Please design the steep end of the trim round a kiosk's front right corner. It joins a rolled skin below to a bent window above, from 57° to 90° round the corner (0° is front, 90° the flank). Measure from the corner's upright axis at counter height.

The trim line climbs from 107.7 mm at 57° to 330 at 90°, on an arc of radius 649.5 in the unrolled corner that starts level at 0°. Relative to that line, the skin (radius 358 to 360) stops at −50.3, and the pane (radius 344.5 to 349.5) stands with its foot at −12. Sealant of 2 mm belongs outside the pane, and some under it.

At 57° it meets a neighbour whose section spans radius 343 to 360 and heights 0 to −62. At 90° a flat side skin begins, flush at radius 360. The pane weighs 3 kg in all. We build 50 a year, for indoor use with wet cleaning.

Over only 33° the line rises 222 mm, and its slope grows from 33° to 61°. Printing in PA12 powder makes that sweep without a tool, and the piece is compact: a 204 mm chord and 284 mm high.

The section is kept upright all the way, so it meets its neighbour at 57° face to face and ends square at the flank. A rebate 14 mm deep, open to the inside, takes the pane. Its outer lip, 2.5 mm at the top and 4.5 at the root, hides the sealant.

The slope costs something. The 2 mm under the pane are measured upright, and square to the sill they shrink to 1 mm at the top end. The 2 mm outside the pane stay whole. A tongue at radius 357.9 reaches 12 mm down behind the skin and holds it in line.

The model, in FreeCAD:

```python
"""Right upper sill."""

import FreeCAD as App
import Part
from FreeCAD import Vector
from math import cos, radians, sin, sqrt

CORNER = 360
SKIN = 2
SILL_DEEP = 17
SILL_LAND = 11
SILL_HIGH = 50
SILL_LAP = 12
SWOOP, WINDOW_T, WINDOW_START = 330, 5, 4  # rise of the sill round a corner; degrees before the window begins
WINDOW_SET, WINDOW_REBATE, WINDOW_BED = 15.5, 14, 2  # a window lies on an elastic bed, in the sill's open rebate and on the ceiling's edge
WINDOW_R = CORNER - WINDOW_SET + WINDOW_T


def figure(points, side, angle, z=0):
    """A closed outline on the upright plane this far round a corner from the front; x points outward."""
    out = Vector(side * sin(radians(angle)), -cos(radians(angle)), 0)
    corners = [out * x + Vector(0, 0, z + y) for x, y in points]
    return Part.makePolygon(corners + corners[:1])


def swoop(angle):
    """Rise of the sill this far round a corner: an arc in the unrolled panel."""
    run = radians(90) * CORNER
    r = (run ** 2 + SWOOP ** 2) / (2 * SWOOP)
    return r - sqrt(r * r - (run * angle / 90) ** 2)


def sill_section(r=0):
    low = -SILL_HIGH - SILL_LAP
    return [(r - SILL_DEEP, 0), (r - SILL_DEEP + SILL_LAND, 0), (r, 8 - SILL_HIGH), (r, -SILL_HIGH),
            (r - SKIN - 0.1, -SILL_HIGH), (r - SKIN - 0.1, low), (r - SILL_DEEP, low)]


def along_swoop(side, points, start, end):
    """A section carried round a corner at the sill's height."""
    steps = round((end - start) / 5)
    angles = [start + (end - start) * k / steps for k in range(steps + 1)]
    # solid, smooth, open, degree up to 8
    return Part.makeLoft([figure(points, side, a, swoop(a)) for a in angles], True, False, False, 8)


SILL_JOINT = 57  # a corner's sill is two prints
side = 1
start = SILL_JOINT
end = 90

inner, outer = CORNER - 2 * SILL_DEEP, WINDOW_R + WINDOW_BED
rebate = [(inner, -WINDOW_REBATE), (outer, -WINDOW_REBATE), (outer, 5), (inner, 5)]
part = along_swoop(side, sill_section(CORNER), start, end)
part = part.cut(along_swoop(side, rebate, max(start - 1, WINDOW_START - 0.3), end + 1))

result = part
Part.show(result)
```
